Two ladder chains drive the axles of a small climbing car. Each chain needs a wheel at both ends, and all four should be the same part: 200,000 a year.

Axial positions are taken from the chain's middle plane.
- Chain: pitch 7.6 mm, round cross bars of 2.2 mm, 4.6 mm clear between its side plates.
- Eight teeth, for a one-to-one drive.
- Shaft: hexagon, 2.9 mm across flats, 3.35 over corners. A child slides the part on.
- Room: a fixed face 4.5 to 4.6 mm toward the car, and the hub of another wheel 9.1 to 9.5 mm outward. These two must keep the part in line with the chain.
- Torque: up to 130 mN m, if one chain takes it all at motor stall.
- Dust and grit from the floor.

Eight teeth at 7.6 mm pitch give a pitch radius of 3.8 / sin 22.5° = 9.93 mm, so the chain pulls at most 130 / 9.93 = 13 N. Moulded ABS is enough for that.

The teeth are eight round lobes of 2.55 mm radius, with the cross bars lying between them. They are 4.4 mm wide, which leaves 0.2 mm between the chain's plates.

The hub does the locating. It reaches 4.3 mm inward and 9.1 mm outward, so the neighbours hold the part in line without a screw. The hexagon fits closely over 7 mm only; the outer part of the bore is round and wider, so it slides on easily.

Thick plastic would sink and distort the teeth. The web is therefore 1.8 mm, recessed from both sides, and each lobe has a blind hole from one side. The mould parts in the middle of the teeth.

CAD program (CadQuery, mm):

```python
"""Sprocket. z = 0 is the end of its hub toward the frame. It slides on the hexagon, captive between the frame and the hub of a wheel."""

from math import cos, pi, radians, sin, tan
import cadquery as cq

DRAFT = 0.8
SLOPE = tan(radians(DRAFT))
PITCH, SPROCKET_TEETH = 7.6, 8
PITCH_R = PITCH / 2 / sin(pi / SPROCKET_TEETH)
CHAIN_Y = 31.9
CHAIN_PIN_D = 2.2
HEX_BORE, HEX_BORE_R, HEX_FIT_L = 3, 0.2, 7  # a sliding fit, whose flats carry the torque
EYELET_BORE = 3.5
HUB_D, HUB_IN, HUB_OUT = 7, 27.6, 41
SPROCKET_W, LOBE_R, LOBE_AT, SPROCKET_RIM, SPROCKET_WEB = 4.4, 2.55, 9.1, 6.9, 1.8


def polar(r, angle):
    return r * cos(radians(angle)), r * sin(radians(angle))


def post(x, y, diameter, root, tip):
    """A round boss or core pin that has this diameter at its tip and grows toward its root."""
    height = abs(tip - root)
    cone = cq.Solid.makeCone(
        diameter / 2 + height * SLOPE, diameter / 2, height, cq.Vector(x, y, root), cq.Vector(0, 0, tip - root)
    )
    return cq.Workplane(obj=cone)


def hex_bore(z0, z1, fit=HEX_FIT_L):
    """A bore for the hexagon shaft, with a lead-in at z0 and draft down to where it fits."""
    way, drafted = 1 if z1 > z0 else -1, abs(z1 - z0) - 0.5 - fit
    mouth = [(z0 + 0.5 * way, HEX_BORE + 2 * SLOPE * drafted), (z1 - fit * way, HEX_BORE)] if drafted > 0 else [(z0 + 0.5 * way, HEX_BORE)]
    sections = [
        cq.Sketch()
        .regularPolygon(flats / 2 / cos(pi / 6), 6)
        .vertices()
        .fillet(HEX_BORE_R)
        .reset()
        .moved(cq.Location(cq.Vector(0, 0, z)))
        for z, flats in ((z0, HEX_BORE + 0.6), *mouth, (z1, HEX_BORE))
    ]
    return cq.Workplane("XY").placeSketch(*sections).loft(ruled=True)


middle, length = CHAIN_Y - HUB_IN, HUB_OUT - HUB_IN
sprocket = (
    cq.Workplane("XY", origin=(0, 0, middle))
    .circle(PITCH_R - CHAIN_PIN_D / 2 - 0.03)
    .extrude(SPROCKET_W / 2, both=True)
    .polarArray(LOBE_AT, 0, 360, SPROCKET_TEETH)
    .circle(LOBE_R)
    .extrude(SPROCKET_W / 2, both=True)
)
for way in (-1, 1):
    sprocket = sprocket.cut(post(0, 0, 2 * SPROCKET_RIM, middle + way * SPROCKET_W / 2, middle + way * SPROCKET_WEB / 2))
for k in range(SPROCKET_TEETH):
    sprocket = sprocket.cut(post(*polar(LOBE_AT, 360 * k / SPROCKET_TEETH), LOBE_R - 0.3, middle - SPROCKET_W / 2, middle + 0.7))
for end in (0, length):
    sprocket = sprocket.union(post(0, 0, HUB_D - 2 * SLOPE * abs(end - middle), middle, end))
sprocket = sprocket.cut(hex_bore(0, 2 * middle))
sprocket = sprocket.cut(post(0, 0, EYELET_BORE + 0.1, length, 2 * middle))

result = sprocket
```
